- The fingers pull this lever up toward a fixed handle to work a pair of grass shears.
- Datum: its hinge axis, tool open; distances behind or ahead of it, and below it.
- It turns 29.5° on a 7 mm pin, between handle walls 22 mm apart.
- A 4 mm wire link crosses its full width, 14.5 mm ahead and 26 mm below, and pulls forward beside it.
- A return spring, 15.4 mm across and 15.7 mm long, sits round the pin inside the lever. One leg presses down on the lever about 25 mm behind the pin.
- When the tool is locked, a 1.6 mm wire crosses under the lever 73 mm behind and 37 mm below. It must not slip off the end.
- Load: 250 N from the fingers, 70 mm behind the pin; the link then pulls 760 N open and 540 N shut.
- Wet grass and soil; 100,000 a year.

This is a bell crank that must also hold a spring and feel smooth to the fingers. A channel drawn from 2 mm S355 does all three, with its back to the fingers and its open side to the handle. It is powder coated.

At 21 mm wide it has 0.5 mm a side in the handle before coating. Inside, 17 mm leaves 1.3 mm for the spring's length. Ahead of the finger rest the back slopes down in a crook, so that the walls reach the link. Both walls carry a 7.3 mm hinge hole and a 4.3 mm link hole, and the link's small clearance lets it tilt.

The last few millimetres turn down, away from the handle, so the locking wire sits in the bend and can't slide off the end.

I estimate 345 MPa at the rim of the arch with the tool shut, against 355 MPa yield. In 1.5 mm sheet it would be at least 460 MPa. Jammed open, about 370 MPa is expected there, so samples need a load test both shut and open.

CAD program (CadQuery, mm):

```python
"""Lever, drawn upside down with the tool open: from the hinge axis, +X runs behind and +Z runs below."""

import math

import cadquery as cq

SHEET = 2  # for a 250 N squeeze, under which the offset link twists the lever
NOSE_WIDTH = 31
LEVER_WIDTH, LEVER_DEPTH = 21, 48
LEVER_ARM, ARM_HOLE = (-14.5, 0, 26), 4.3  # from the hinge to the link
LEVER_BACK = [(79.5, 44.5, 0), (73.5, 36.5, 5), (46, 28, 150), (17.5, 22, 18), (-26, 43, 0)]  # the tip turns away from the handle, to keep the locking wire on
LEVER_SECTIONS = [(0, LEVER_WIDTH, 6.5), (20, LEVER_WIDTH, 6), (65, LEVER_WIDTH, 5), (120, LEVER_WIDTH, 5)]
LEVER_RIM = [(-14, 46, 0), (-23.5, 30, 3), (-3, -7, 5.5), (6.5, -4, 5.5), (5, 11, 7.5), (25, 11.5, 50), (50, 20, 150),
             (78.5, 30.5, 3), (80.5, 37, 2), (71, 44.5, 0)]
RIVET_D = 7
RIVET_PLAY = 0.3
LEVER_HOLES = [((0, 0, 0), RIVET_D + RIVET_PLAY), (LEVER_ARM, ARM_HOLE)]


def rounded(rows):
    """A line through rows of (coordinates..., corner radius)."""
    points = [cq.Vector(x, y) for x, y, _ in rows]
    line = cq.Workplane("XZ").moveTo(points[0].x, points[0].y)
    for before, corner, after, row in zip(points, points[1:], points[2:], rows[1:]):
        radius = row[-1]
        a, b = (before - corner).normalized(), (after - corner).normalized()
        half = a.getAngle(b) / 2
        start = corner + a * (radius / math.tan(half))
        middle = corner + (a + b).normalized() * (radius / math.sin(half) - radius)
        end = corner + b * (radius / math.tan(half))
        line = line.lineTo(start.x, start.y).threePointArc((middle.x, middle.y), (end.x, end.y))
    return line.lineTo(points[-1].x, points[-1].y)


def trough(back, sections, depth, inset):
    """What a channel's outside (inset 0) or inside (inset one sheet) encloses, untrimmed; it opens to the left of its back."""
    path = rounded(back).wire().val()
    profiles = []
    for distance, width, corner in sections:
        u = min(distance / path.Length(), 1)
        plane = cq.Plane(origin=path.positionAt(u), xDir=(0, 1, 0), normal=path.tangentAt(u))
        profile = cq.Workplane(plane).center(0, inset + depth / 2).rect(width - 2 * inset, depth).val()
        profiles.append(profile.fillet2D(corner - inset, profile.Vertices()))
    return cq.Workplane(obj=cq.Solid.sweep_multi(profiles, path))


body = (
    rounded(LEVER_RIM)
    .close()
    .extrude(NOSE_WIDTH, both=True)
    .intersect(trough(LEVER_BACK, LEVER_SECTIONS, LEVER_DEPTH, 0))
    .cut(trough(LEVER_BACK, LEVER_SECTIONS, LEVER_DEPTH, SHEET))
)
for at, d in LEVER_HOLES:
    body = body.cut(cq.Workplane("XZ", origin=at).circle(d / 2).extrude(LEVER_WIDTH, both=True))

result = body
```
